- Backbone of a lift drive: it holds motor, guide rods and sensor in line, and mounts them in a cabinet.
- Datum: the front face, at the middle of the mounting pattern; x sideways, y up.
- Mounts: four M4 nuts in front, at x ±22.5, y ±60. The drive must shift 2 mm up or down on them.
- Two rod blocks on the front, 110 wide and 12 high, at y ±79; each has M4 threads at x ±36.
- Gear motor on the rear: shaft at y 4.9, boss 12 mm. Four M3 screws from the front lie on a 31 mm circle centred 7 mm below the shaft, at 30°, 150°, 210° and 330°.
- Optical sensor on the front: two M3 screws, 19 mm apart, at y -49.1.
- Neighbouring drives stand at 140 mm pitch.
- Load: 80 N vertically, 135 mm in front, when a lift jams.
- Yearly: 900.

Everything that must line up sits on one flat face, so I cut the outline and all holes but the sensor's in one laser job: 2.5 mm DC01 steel, 116 by 174 mm. That leaves 24 mm to the next drive. Two lips fold back 16 mm, away from the blocks. They raise the section's second moment of area from about 150 to 4700 mm⁴, so the plate hardly flexes between its mounts.

A jam makes 80 × 135 = 10.8 N·m, which reaches the plate as at most 69 N at each block. The blocks overhang the mounts by 19 mm, so the bending is 1.3 N·m and the stress about 4 MPa. Stiffness decides here, not strength.

The mounting holes are upright slots, 4.8 mm wide with 4 mm between their end centres, which gives the 2 mm either way. The motor's boss enters a 12.3 mm hole and centres the shaft. The sensor's M3 holes are drilled and tapped in a jig; 2.5 mm gives five threads. The finished piece is blackened.

CAD program (CadQuery, mm):

```python
"""Drive frame. Its front lies on z = 0 and its lips point to -z; y is up, from the middle between the rod blocks."""

import math
import cadquery as cq

FOOT_H = 12
BASE_H = 20
DECK = FOOT_H + BASE_H  # top of the base
MAT_T = 3
BATH_T = 6
BATH_Z = DECK + MAT_T
PEDESTAL_H = 25
BEAKER_WALL = 2
BEAKER_Z = BATH_Z + BATH_T + PEDESTAL_H
TUBE_L = 77.5
TUBE_PLAY = 1.5
STEEL_PLATE_T = 1
MESH_WIRE = 0.6
MESH_T = 2 * MESH_WIRE
BASKET_TOP = MESH_T + TUBE_L + TUBE_PLAY + STEEL_PLATE_T
HANGER_L = 88
PIN_DOWN = 5
STROKE = 55
MESH_CLEAR = 25
THROW = STROKE / 2
ARM_SEAT = 8.5
MESH_LOW = BEAKER_Z + BEAKER_WALL + MESH_CLEAR
ARM_LOW = MESH_LOW + BASKET_TOP + HANGER_L - PIN_DOWN - ARM_SEAT
ROD_L = 170
ROD_Z = 255
SLIDER_H = 32.6
CRANK_Z = ARM_LOW + THROW - SLIDER_H / 2
SENSOR_BEAM, SENSOR_EARS, SENSOR_SCREWS = 44, 10, 19  # beam below the shaft, screws below the beam and apart
MOUNT_X, MOUNT_Z, ADJUST = 22.5, 60, 2  # screws about the frame's middle; the frame slides by ADJUST either way
FRAME_W, FRAME_H, FRAME_T, FRAME_BEND, FRAME_LIP = 116, ROD_L + 4, 2.5, 2.5, 16
BLOCK_H = 12
BLOCK_SCREWS = 72
MOTOR_OFF = 7
MOTOR_RING = 31
MOTOR_BOSS = 12
MOTOR_HOLES = [(MOTOR_RING / 2 * math.cos(math.radians(a)), MOTOR_RING / 2 * math.sin(math.radians(a)) - MOTOR_OFF) for a in (30, 150, 210, 330, 90, 270)]
MOTOR_SCREWS = MOTOR_HOLES[:4]
CLEAR = {3: 3.4, 4: 4.5, 5: 5.5}

shaft = CRANK_Z - ROD_Z
sensor = shaft - SENSOR_BEAM - SENSOR_EARS

inside = (
    cq.Workplane("XY", origin=(0, 0, -FRAME_LIP))
    .box(FRAME_W - 2 * FRAME_T, FRAME_H, FRAME_LIP - FRAME_T, centered=(True, True, False))
    .edges("|Y and >Z")
    .fillet(FRAME_BEND)
)
frame = (
    cq.Workplane("XY", origin=(0, 0, -FRAME_LIP))
    .box(FRAME_W, FRAME_H, FRAME_LIP, centered=(True, True, False))
    .edges("|Y and >Z")
    .fillet(FRAME_BEND + FRAME_T)
    .cut(inside)
)

slot_w = CLEAR[4] + 0.3
result = (
    frame.copyWorkplane(cq.Workplane("XY"))
    .rarray(2 * MOUNT_X, 2 * MOUNT_Z, 2, 2)
    .slot2D(2 * ADJUST + slot_w, slot_w, 90)
    .cutBlind(-FRAME_T)
    .rarray(BLOCK_SCREWS, ROD_L - BLOCK_H, 2, 2)
    .hole(CLEAR[4], FRAME_T)
    .pushPoints([(0, shaft)])
    .hole(MOTOR_BOSS + 0.3, FRAME_T)
    .pushPoints([(px, shaft + py) for px, py in MOTOR_SCREWS])
    .hole(CLEAR[3], FRAME_T)
    .pushPoints([(-SENSOR_SCREWS / 2, sensor), (SENSOR_SCREWS / 2, sensor)])
    .hole(3, FRAME_T)  # M3
)
```
